A removable spray tank for a drone, 8 litres to the filler's lip.

- Datum: deck plane z = 0, on the aircraft's centre line; x rearward from the tank's middle.
- Well: front frame at x -64, battery at x 67; beside the beams, at y 74 to 138 on both sides, the battery's guides at x 64.6. Outside each beam, a post at y 156 to 159 reaches back to x -61.
- Side beams: y 138 to 156 on both sides, tops at z 54. Four rubber pads at x ±42, y ±145, with their tops at z 57, carry the tank.
- A 6 mm pin comes 11 mm inward from each beam at x 0, z 42.8, and must hold the tank down.
- A radar hood, 88 mm across, stands under the middle; its top is at z -120.
- Two outlets and two empty-tank sensors push into 18 mm holes in the floor.
- Filler: 90 mm neck on the left, with an outside thread of 93.6, pitch 6.
- It is lifted full by one hand, about 90 N, and must drain and rinse out.
- Spray chemicals and sun. 5,000 a year.

The beams shape the tank. It hangs between them as a body 273 mm wide and spreads over them into two shoulders, which rest on the pads and squeeze them by 0.3 mm. Their front corners, rounded by 10 mm, clear the posts by 1.3 mm. Just below the shoulders it narrows to a waist, with a ledge at z 39.5; the pins enter there. They end at y 127, over the ledge's rounded edge, and stop the tank after 0.7 mm of lift.

It is rotomoulded in HDPE with a 3 mm wall. Blow moulding is faster, but would stretch the wall thin at the offset neck. At 5,000 a year the slower cycle is acceptable. The outside thread is moulded; the neck and the floor holes are cut afterwards.

The floor falls 8 mm from a ridge in the middle to a sump at each end. Each sump has an outlet and a sensor, and the ridge clears the radar hood. The neck leans 30 degrees outward, to ease filling from the side. A hollow 22 mm handle crosses the middle, with 27 mm under it for fingers, and lets air out of the far shoulder.

By themselves, the end walls would be too limp. In a full tank each is a flat panel about 240 mm square under 1.3 kPa on average. At 800 MPa, with its edges held rigidly, it would bulge by 2.8 mm, and by more as the edges give and the plastic creeps; the front frame is 2 mm away. So a tie joins the two walls in their middle: a hollow post through the tank at y 0, z 15, 25 mm across at half its length and widening by 3 degrees a side toward each wall, moulded from both ends so that the walls fuse where they meet. That leaves under 1 mm of bulge. The post takes 0.07 litre, which crown, neck and handle give back by standing 3 mm higher than the tank would need without it.

The part in FreeCAD (millimetres):

```python
"""Tank. The part's origin is the middle of the neck's lip, with z outward along the neck.
In the constants, heights count from the deck, but the thread's from the lip, and x from a point 6 mm behind the tank's middle."""

import math
import FreeCAD as App
import Part
from FreeCAD import Vector

DRAFT = 1
BEAM_Z = 28
BEAM_H = 52
BEAM_TOP = BEAM_Z + BEAM_H / 2
TANK_X, TANK_LENGTH, TANK_WALL, TANK_EDGE, TANK_FLOOR = -6, 124, 3, 10, -117
TANK_HALF = 136.5
TANK_WAIST = 121.5
TANK_LEDGE = 39.5
TANK_SEAT = BEAM_TOP + 2
TANK_RIDGE = 8
TANK_OUTLINE = [(12, TANK_FLOOR + TANK_RIDGE, 30), (90, TANK_FLOOR, 30), (TANK_HALF, TANK_FLOOR, 12), (TANK_HALF, TANK_LEDGE, 11.5), (TANK_WAIST, TANK_LEDGE, 3),
                (TANK_WAIST, TANK_SEAT, 3), (160, TANK_SEAT, 11.5), (160, 103, 14)]
TANK_CROWN = [(67, 158, 12), (50, 143, 12), (-27, 143, 10), (-39, 162, 8), (-56, 162, 20)]  # it dips for the fingers
TIE_AT, TIE_D, TIE_DRAFT = (0, 15), 25, 3  # a hollow post between the end walls, against bulging: its y and height, and its size at half its length
GRIP_Y, GRIP_Z, GRIP_D, GRIP_R = (-46, 66), (141, 181), 22, 20  # a hollow handle over the middle, which vents the far shoulder
NECK_Y, NECK_Z, NECK_LEAN, NECK_D, NECK_LENGTH, NECK_PITCH = -130, 174, 30, 90, 47.5, 6
THREAD_Z = -19.5
THREAD_DEPTH = 1.8
THREAD_CREST = 1.8
THREAD_TURNS = 1.5
OUTLETS, OUTLET_HOLE = [(-36, -112), (24, 112)], 18
LEVEL_SENSORS = [(x, -y) for x, y in OUTLETS]  # one in each sump; with the outlets, the four feet on which the tank stands

ORIGIN, X_AXIS, Y_AXIS, Z_AXIS = Vector(0, 0, 0), Vector(1, 0, 0), Vector(0, 1, 0), Vector(0, 0, 1)


def sin(a):
    return math.sin(math.radians(a))


def tan(a):
    return math.tan(math.radians(a))


def inset(points, by):
    """The outline of corners (x, y, radius), moved inward."""
    spots = [Vector(p[0], p[1], 0) for p in points]
    hand = math.copysign(1, sum(spots[k - 1].cross(p).z for k, p in enumerate(spots)))
    moved = []
    for k, p in enumerate(spots):
        a, b = (p - spots[k - 1]).normalize(), (spots[(k + 1) % len(spots)] - p).normalize()
        q = p + Vector(-a.y - b.y, a.x + b.x, 0) * (hand * by / (1 + a.dot(b)))
        r = points[k][2] if len(points[k]) > 2 else 0
        moved.append((q.x, q.y, r and max(r - by * math.copysign(1, hand * a.cross(b).z), 0.3)))
    return moved


def sketch(points, z=0):
    """A closed wire through corners (x, y, radius) at height z."""
    spots = [Vector(p[0], p[1], z) for p in points]
    bends = []
    for k, p in enumerate(spots):
        r = points[k][2] if len(points[k]) > 2 else 0
        a, b = (spots[k - 1] - p).normalize(), (spots[(k + 1) % len(spots)] - p).normalize()
        half = math.degrees(a.getAngle(b)) / 2
        bends.append((p + a * (r / tan(half)), p + (a + b).normalize() * (r / sin(half) - r), p + b * (r / tan(half))) if r else (p,))
    edges = []
    for k, bend in enumerate(bends):
        if (bend[0] - bends[k - 1][-1]).Length > 1e-6:
            edges.append(Part.LineSegment(bends[k - 1][-1], bend[0]).toShape())
        if len(bend) == 3:
            edges.append(Part.Arc(*bend).toShape())
    return Part.Wire(edges)


def turned(profile):
    """A profile of (r, z, corner radius) revolved about z."""
    face = Part.Face(sketch(profile).rotated(ORIGIN, X_AXIS, 90))
    return face.revolve(ORIGIN, Z_AXIS, 360)


NECK = App.Placement(Vector(TANK_X, NECK_Y, NECK_Z), App.Rotation(X_AXIS, NECK_LEAN))


def tie_profile(wall):
    """The hole through the tie, or with wall the tie's outside; it flares into both end walls."""
    r, root = TIE_D / 2 - TANK_WALL + wall, TANK_LENGTH / 2 - 4 - 0.4 * wall
    foot = r + root * tan(TIE_DRAFT)
    half = [(0, root + 8), (foot + 8, root + 8), (foot, root, 9 - wall)]
    return [*half, (r, 0), *((p[0], -p[1], *p[2:]) for p in half[::-1])]


def tank_body(wall):
    """The tank without its neck, or with wall the room in it; in the neck's frame."""
    outline = inset([*TANK_OUTLINE, *TANK_CROWN, *((-y, z, r) for y, z, r in TANK_OUTLINE[::-1])], wall)
    half = TANK_LENGTH / 2 - wall
    # x along the tank's y, y up, z along the tank's x
    across = NECK.inverse() * App.Placement(Vector(TANK_X, 0, 0), App.Rotation(Vector(1, 1, 1), 120))
    sections = [sketch(inset(outline, abs(x) * tan(DRAFT)), x).transformed(across.toMatrix()) for x in (-half, 0, half)]
    body = Part.makeLoft(sections, True, True)
    ends = [e for e in body.Edges if abs(abs(e.CenterOfMass.x) - half) < 1e-3]
    body = body.makeFillet(TANK_EDGE - wall, ends)
    tie_place = across * App.Placement(Vector(*TIE_AT, 0), App.Rotation())
    return body.cut(turned(tie_profile(wall)).transformed(tie_place.toMatrix()))


def tank_grip(wall):
    """The handle, or with wall the room in it; in the neck's frame."""
    (y0, y1), (z0, z1) = GRIP_Y, GRIP_Z
    r, s = GRIP_R, GRIP_R * (1 - sin(45))
    spots = [Vector(TANK_X, y, z) for y, z in [(y0, z0), (y0, z1 - r), (y0 + s, z1 - s), (y0 + r, z1),
                                               (y1 - r, z1), (y1 - s, z1 - s), (y1, z1 - r), (y1, z0)]]
    path = Part.Wire([
        Part.LineSegment(spots[0], spots[1]).toShape(),
        Part.Arc(*spots[1:4]).toShape(),
        Part.LineSegment(spots[3], spots[4]).toShape(),
        Part.Arc(*spots[4:7]).toShape(),
        Part.LineSegment(spots[6], spots[7]).toShape(),
    ])
    ring = Part.Wire([Part.Circle(spots[0], Z_AXIS, GRIP_D / 2 - wall).toShape()])
    grip = path.makePipeShell([ring], True, False)
    return grip.transformed(NECK.inverse().toMatrix())


def neck_profile(wall):
    r, root = NECK_D / 2 - wall, -NECK_LENGTH - 0.4 * wall
    return [(0, 0), (r, 0), (r, root + 4, 6 + wall), (r + 8, root - 4), (0, root - 4)]


def screw_thread(tip_r, tip, height, z, turns):
    """A 60 degree ridge or groove with a flat tip, which rises from the height z."""
    foot = tip / 2 + height * tan(30)
    section = sketch([(tip_r - height, z - foot), (tip_r, z - tip / 2), (tip_r, z + tip / 2), (tip_r - height, z + foot)])
    section = section.rotated(ORIGIN, X_AXIS, 90)
    helix = Part.makeHelix(NECK_PITCH, turns * NECK_PITCH, tip_r)
    helix.translate(Vector(0, 0, z))
    thread = Part.Wire(helix.Edges).makePipeShell([section], True, True)
    return thread.rotated(ORIGIN, Z_AXIS, 20)


def neck_thread():
    return screw_thread(NECK_D / 2 + THREAD_DEPTH, THREAD_CREST, THREAD_DEPTH + 0.5, THREAD_Z, THREAD_TURNS)


FLOOR_SEATS = [App.Placement(Vector(x, y, TANK_FLOOR + abs(x - TANK_X) * tan(DRAFT)), App.Rotation(Y_AXIS, math.copysign(DRAFT, TANK_X - x)))
               for x, y in OUTLETS + LEVEL_SENSORS]

part = tank_body(0).fuse(tank_grip(0))
part = part.fuse(turned(neck_profile(0)))
part = part.fuse(neck_thread()).removeSplitter()
part = part.cut(tank_body(TANK_WALL))
part = part.cut(tank_grip(TANK_WALL))
part = part.cut(turned(neck_profile(TANK_WALL)))
for seat in FLOOR_SEATS:
    hole = Part.makeCylinder(OUTLET_HOLE / 2, 6, Vector(0, 0, -1))
    part = part.cut(hole.transformed((NECK.inverse() * seat).toMatrix()))

result = part
Part.show(result)
```
